An ultrasonic ranger has to look forward from the front of a small robot car, held upright by this part, 500 of which are made a year. The ranger's 45 x 20 mm board has two cans, 16 mm in diameter, 11 mm long and 26 mm apart, whose centres must stand 34 mm above the deck, and a crystal of 10.2 x 3.6 mm, 3.4 mm high, centred 7.2 mm below them. The deck, 3 mm thick, offers a crosswise slot 3.2 mm wide, 6.5 mm behind its front edge, for one M3 screw from below with a nut 5.5 mm across flats; pupils fit it by hand, and a finger may push the cans rearward with 10 N.

One L-shaped piece holds the ranger and stands on the deck. Printed face down in PETG, it has round bores and a neck that bends along its layers.

The face is 50 x 24 x 4 mm. Its bores are 16.5 mm, and three barbs in each close to 15.7 mm, so a thumb can press the 16 mm cans in and no screws are needed. A slot clears the crystal.

The neck narrows to 11 mm, where the finger's push gives about 8 MPa. The foot is 20 mm wide, 3 mm thick and 11.5 mm long. Its hole is 3 mm behind the upright, closer than the nut's 3.2 mm corners, but the screw can shift back 0.2 mm in its 3.4 mm hole and let them slip past. A fingertip must therefore press the nut against the upright while the screw is tightened; held so, it cannot turn and needs no spanner.

The foot is the weak place: 10 x 34 = 340 N mm through the hole's section is 13.7 MPa, across the layers. Foot and barbs must both be tested with a finger's push.

The model, in build123d:

```python
"""Ranger bracket. Its face lies on z = 0 and its foot on y = 0."""

from build123d import *

UP = (Align.CENTER, Align.CENTER, Align.MIN)
DOWN = (Align.CENTER, Align.CENTER, Align.MAX)
M3 = 3
EYE_D = 16
EYE_PITCH = 26
EYE_BORE, EYE_GRIP, EYE_BARBS, EYE_BARB_Z, EYE_BARB_L = 16.5, 0.3, 3, 1, 2  # barbs that a thumb presses the cans over
CRYSTAL_DROP, CRYSTAL_SLOT = 7.2, (11, 4.4)
BRACKET_T, BRACKET_HEAD, BRACKET_CORNER, EYE_Z = 4, (50, 24), 5, 34
FOOT_W, FOOT_T, FOOT_L, FOOT_HOLE, NECK_W, WAIST_Z = 20, 3, 11.5, 7, 11, 10.5
POST_BORE = 3.4

chin = EYE_Z - BRACKET_HEAD[1] / 2
flare, step, rise = chin - WAIST_Z, (FOOT_W - NECK_W) / 2, WAIST_Z - FOOT_T
sunk, barb = 0.3, (EYE_BORE - EYE_D + EYE_GRIP) / 2
with BuildPart() as bracket:
    with BuildSketch():
        with BuildLine():
            Polyline((NECK_W / 2 + flare, chin), (0, chin), (0, 0), (FOOT_W / 2, 0), (FOOT_W / 2, FOOT_T))
            RadiusArc((FOOT_W / 2, FOOT_T), (NECK_W / 2, WAIST_Z), (step**2 + rise**2) / (2 * step))
            RadiusArc((NECK_W / 2, WAIST_Z), (NECK_W / 2 + flare, chin), flare)
        make_face()
        mirror(about=Plane.YZ)
        with Locations((0, EYE_Z)):
            RectangleRounded(*BRACKET_HEAD, BRACKET_CORNER)
    extrude(amount=BRACKET_T)
    with BuildSketch(Plane.XZ) as foot:
        Rectangle(FOOT_W, FOOT_L, align=(Align.CENTER, Align.MIN))
        fillet(foot.vertices().group_by(Axis.Y)[-1], FOOT_T)
        with Locations((0, FOOT_HOLE)):
            Circle(POST_BORE / 2, mode=Mode.SUBTRACT)
    extrude(amount=-FOOT_T)
    with Locations((0, EYE_Z)), GridLocations(EYE_PITCH, 0, 2, 1):
        Hole(EYE_BORE / 2)  # for the cans of the HC-SR04
    chamfer(bracket.edges().filter_by(GeomType.CIRCLE).filter_by(lambda e: e.is_closed and e.radius > M3).group_by(Axis.Z)[-1], 0.5)
    with Locations((0, EYE_Z, EYE_BARB_Z)), GridLocations(EYE_PITCH, 0, 2, 1), PolarLocations(EYE_BORE / 2 + sunk, EYE_BARBS, start_angle=90):
        Cone(sunk + barb, sunk + 0.05, EYE_BARB_L, align=UP)  # lead-in
        Cone(sunk + 0.05, sunk + barb, EYE_BARB_Z / 2, align=DOWN)  # prints without support
    with BuildSketch():
        with Locations((0, EYE_Z - CRYSTAL_DROP)):
            SlotOverall(*CRYSTAL_SLOT)
    extrude(amount=BRACKET_T, mode=Mode.SUBTRACT)

result = bracket.part
```
